- Ends a speedometer cable's casing and plugs it into the gearbox by hand; it comes out again without disturbing the gearbox.
- Depths run inward from the face of the gearbox's outlet, which is 14.6 mm across flats.
- Outlet bore: 11.9 mm to 5.6 deep, tapering to 11.2 mm at 6.2, then straight to a bronze bush at 8.475, which needs backing.
- An M2.5 x 4 set screw enters radially at 4.3 deep; the wall's outside is 8.2 mm from the axis there. The cable may be at any angle.
- O-ring 9.5 x 1 against water, to seal in the 11.2 mm bore.
- Casing: 6.5 mm vinyl jacket over a steel coil 5.2 mm outside, 3.55 inside. The jacket can be stripped.
- A 3.2 mm core spins through at 2,280 rpm and needs at least 0.15 mm of play.
- 150 N pull; salt water. 40,000 a year.

I want a metal soft enough to crimp and strong enough to plug, so it is C10C steel, cold-formed, with the spigot turned and the whole zinc plated.

The spigot is 8.4 mm long and ends 0.075 mm short of the bush, so it backs the bush without pressing on it. It is 11.8 mm across near the flange and 11.1 mm at its nose, 0.1 mm under each bore. The O-ring's groove has a 9.6 mm root, which squeezes the 1 mm cord by 20 %.

A ring groove, 7.8 mm across and 2.65 mm wide, takes the screw's tip at any angle. Its shoulder carries the pull. A 13 mm flange stops the spigot.

The casing goes 19 mm deep into an 8.2 mm tube. The first 5 mm hold the jacket and the rest the bare coil. A hexagon crimp, 7.6 mm across flats, closes the coil's seat from 5.45 to 5.1 mm. The coil then closes onto a 3.4 mm mandrel, which keeps 0.2 mm of play for the core.

The part in OpenSCAD (millimetres):

```openscad
/*
Lower ferrule.

z runs outwards from the spigot's nose, which sits 8.4 mm deep in the gearbox's outlet.
MOUTH_X and SCREW_X also run outwards, but from a point 21 mm deep in the outlet.
*/

$fn = 96;
eps = 0.01;

SLIP = 0.1;
EDGE = 0.3;
CORD_GROOVE = 1.3;
MOUTH_X = 21;
SEAT_D = 11.2;
// the O-ring, 11.6 across, clears the wall and the set screw's hole
MOUTH_D = 11.9;
MOUTH_EDGE = 0.2;
SCREW_X = 16.7;
CASING_D = 6.5;
// from a ferrule's open end
FERRULE_D = 8.2;
CRIMP_FLATS = 7.6;
CRIMP_FROM = 1.5;
CRIMP_TO = 11;
JACKET_END = 5;
CASING_SEAT = 19;
// as formed, and as crimped
JACKET_BORE = CASING_D + SLIP;
COIL_BORE = 5.45;
JACKET_CRIMP = 6.3;
COIL_CRIMP = 5.1;
FLANGE_D = 13;
FLANGE_T = 1.5;
// it plugs in by hand and backs the bush
SPIGOT_LENGTH = 8.4;
SPIGOT_BORE = 4;
// O-ring 9.5 x 1 shuts the barrel
SPIGOT_D = MOUTH_D - SLIP;
PILOT_D = SEAT_D - SLIP;
PILOT_GLAND_D = 9.6;
PILOT_GLAND_Z = 0.7;
SPIGOT_X = MOUTH_X - SPIGOT_LENGTH;
LOWER_LENGTH = SPIGOT_LENGTH + FLANGE_T + CASING_SEAT;
// the set screw finds this ring groove however the cable is turned
WAIST_D = 7.8;
WAIST_WIDTH = 2.65;
WAIST_Z = SCREW_X - SPIGOT_X - WAIST_WIDTH / 2;

// A cylinder on the z axis.
module rod(d, z0, z1) {
    translate([0, 0, z0]) cylinder(d = d, h = z1 - z0);
}

// The tube that takes the casing, open at z = 0; the hexagon die closes it on the jacket and on the bare coil.
module ferrule_tube(crimped) {
    difference() {
        rod(FERRULE_D, 0, CASING_SEAT + eps);  // sinks into the flange
        rod(JACKET_BORE, -eps, JACKET_END);
        rod(COIL_BORE, JACKET_END - eps, CASING_SEAT + 2 * eps);
        if (crimped) rod(FLANGE_D, CRIMP_FROM, CRIMP_TO);
    }
    if (crimped) {
        corner = CRIMP_FLATS / 2 / cos(30);
        difference() {
            translate([0, 0, CRIMP_FROM])
                cylinder(r = corner, h = CRIMP_TO - CRIMP_FROM, $fn = 6);
            rod(JACKET_CRIMP, CRIMP_FROM - eps, JACKET_END);
            rod(COIL_CRIMP, JACKET_END - eps, CRIMP_TO + eps);
        }
    }
}

crimped = true;

tube_z = SPIGOT_LENGTH + FLANGE_T;

// The bored spigot with its two grooves, and the flange.
module spigot() {
    rotate_extrude()
        polygon([
            [SPIGOT_BORE / 2, 0],
            // pilot
            [PILOT_D / 2 - EDGE, 0],
            [PILOT_D / 2, EDGE],
            [PILOT_D / 2, PILOT_GLAND_Z],
            [PILOT_GLAND_D / 2, PILOT_GLAND_Z],
            [PILOT_GLAND_D / 2, PILOT_GLAND_Z + CORD_GROOVE],
            [PILOT_D / 2, PILOT_GLAND_Z + CORD_GROOVE],
            [PILOT_D / 2, WAIST_Z],
            // waist
            [WAIST_D / 2, WAIST_Z],
            [WAIST_D / 2, WAIST_Z + WAIST_WIDTH],
            [SPIGOT_D / 2, WAIST_Z + WAIST_WIDTH],
            [SPIGOT_D / 2, SPIGOT_LENGTH],
            // flange
            [FLANGE_D / 2 - MOUTH_EDGE, SPIGOT_LENGTH],
            [FLANGE_D / 2, SPIGOT_LENGTH + MOUTH_EDGE],
            [FLANGE_D / 2, tube_z - EDGE],
            [FLANGE_D / 2 - EDGE, tube_z],
            [SPIGOT_BORE / 2, tube_z]
        ]);
}

union() {
    spigot();
    translate([0, 0, LOWER_LENGTH])
        rotate([180, 0, 0])
            ferrule_tube(crimped);
}
```
